Two of these hold the 15 rollers of a mecanum wheel, one at each side. Datum: the wheel's axis and middle plane, with this side seen from outside.

- Wheel body: a flat ring, 87 mm inside and 110 mm outside, 23.5 mm out from the middle plane. It has M4 threads at radius 50.5 mm, at 0°, 120° and 240°.
- Rollers: 24° apart, the first at 0°. Each axis crosses the middle plane at radius 66.7 mm, square to that radius and at 45° to the wheel's axis. It runs anticlockwise as it comes toward you.
- Each roller turns on a centred sleeve 49 mm long, with an M4 screw through it, held at both ends.

A roller may bear 155 N across and 139 N along its axis. The surroundings are wet. Make 400 a year, and let the same part fit both sides.

Each sleeve needs a flat seat square to its axis, and all 15 must keep their places on one ring. A ring of 2 mm 5052-H32 sheet does that: this alloy folds without cracking and resists water. At 400 a year I have it laser-cut and bent, with no stamping tool.

Every tooth ends in a tab folded 45° toward the middle plane, with an inside radius of 2 mm. Folded inward, the tabs keep the roller screws' heads within the wheel's width. Each has a 4.2 mm hole for its M4 screw.

If one tab takes the whole 139 N, the worst section runs aslant from the notch at its root to the tooth's sloping edge, 10.6 mm wide and with a lever of 13.8 mm: 139 × 13.8 / (10.6 × 2² / 6) = 271 MPa. The sheet yields at about 190, so one tab alone would stay bent. But screw and sleeve tie it to the opposite tab, which is as stiff and takes about half: 271 / 2 = 136 MPa in each from this load. A 3 mm notch beside each bend frees it from the rest of the ring.

Turned over, the ring has the same hand, so one part serves both sides.

The part in CadQuery (millimetres):

```python
"""Right-hand plate. z = 0 is its seat on the wheel body, 23.5 out from the wheel's middle plane; +z points outward."""

import math
import cadquery as cq

CLEAR = {3: 3.4, 4: 4.5, 5: 5.5, 6: 6.6, 8: 9}
ROLLERS = 15
ROLLER_R = 66.7
ROLLER_ANGLE = 45
SLEEVE_L = 49
WHEEL_CORE_W = 47
DISH_D = 87
PLATE_T, PLATE_BEND_R, PLATE_SCREW_R = 2, 2, 50.5
TAB_INNER, TAB_OUTER, TAB_END_R, NOTCH_W, NOTCH_Y, TAB_HOLE = 56.4, 71.4, 5, 3, 9, 4.2
TAB_CORNER = (SLEEVE_L / 2 + PLATE_T) * math.sqrt(2) - WHEEL_CORE_W / 2 - PLATE_T  # where plate and tab would meet outside
TAB_SETBACK = (PLATE_BEND_R + PLATE_T) * math.tan(math.radians(ROLLER_ANGLE / 2))
TAB_ROOT = TAB_CORNER - TAB_SETBACK
TAB_REACH = (WHEEL_CORE_W / 2 + PLATE_T) * math.sqrt(2) - SLEEVE_L / 2 - PLATE_T - TAB_SETBACK  # from the bend's end to the hole


def polar(r, degrees):
    return (r * math.cos(math.radians(degrees)), r * math.sin(math.radians(degrees)))


PLATE_SCREWS = [polar(PLATE_SCREW_R, 120 * k) for k in range(3)]


def tab_outline():
    """The tab beyond its bend: x along the radius, y from the bend's end."""

    def end(degrees):
        x, y = polar(TAB_END_R, degrees)
        return (ROLLER_R + x, TAB_REACH + y)

    return (
        cq.Workplane("XY", origin=(0, TAB_ROOT, 0))
        .moveTo(TAB_INNER, 0)
        .lineTo(TAB_OUTER, 0)
        .lineTo(*end(0))
        .threePointArc(end(75), end(150))
        .close()
        .moveTo(ROLLER_R, TAB_REACH)
        .circle(TAB_HOLE / 2)
    )


def plate_outline():
    """The flat part of a right-hand plate: saw teeth that end where the tabs' bends begin."""

    def at(x, y, k):
        return polar(math.hypot(x, y), math.degrees(math.atan2(y, x)) + 360 * k / ROLLERS)

    flat = cq.Workplane("XY").moveTo(*at(TAB_OUTER, TAB_ROOT, 0))
    for k in range(ROLLERS):
        if k > 0:
            flat = flat.lineTo(*at(TAB_OUTER, TAB_ROOT, k))
        flat = (
            flat.lineTo(*at(TAB_INNER, TAB_ROOT, k))
            .lineTo(*at(TAB_INNER, NOTCH_Y, k))
            .threePointArc(
                at(TAB_INNER - NOTCH_W / 2, NOTCH_Y - NOTCH_W / 2, k),
                at(TAB_INNER - NOTCH_W, NOTCH_Y, k),
            )
        )
    return flat.close().moveTo(0, 0).circle(DISH_D / 2)


def toothed_plate():
    bend = (
        cq.Workplane("XZ", origin=(0, TAB_ROOT, 0))
        .moveTo((TAB_INNER + TAB_OUTER) / 2, PLATE_T / 2)
        .rect(TAB_OUTER - TAB_INNER, PLATE_T)
        .revolve(ROLLER_ANGLE, (0, -PLATE_BEND_R), (-1, -PLATE_BEND_R))
    )
    tab = bend.union(
        tab_outline()
        .extrude(PLATE_T)
        .rotate((0, TAB_ROOT, -PLATE_BEND_R), (-1, TAB_ROOT, -PLATE_BEND_R), ROLLER_ANGLE)
    )
    plate = plate_outline().extrude(PLATE_T)
    for k in range(ROLLERS):
        plate = plate.union(tab.rotate((0, 0, 0), (0, 0, 1), 360 * k / ROLLERS))
    return plate


screw_holes = cq.Workplane("XY").pushPoints(PLATE_SCREWS).circle(CLEAR[4] / 2).extrude(PLATE_T)

result = toothed_plate().cut(screw_holes)
```
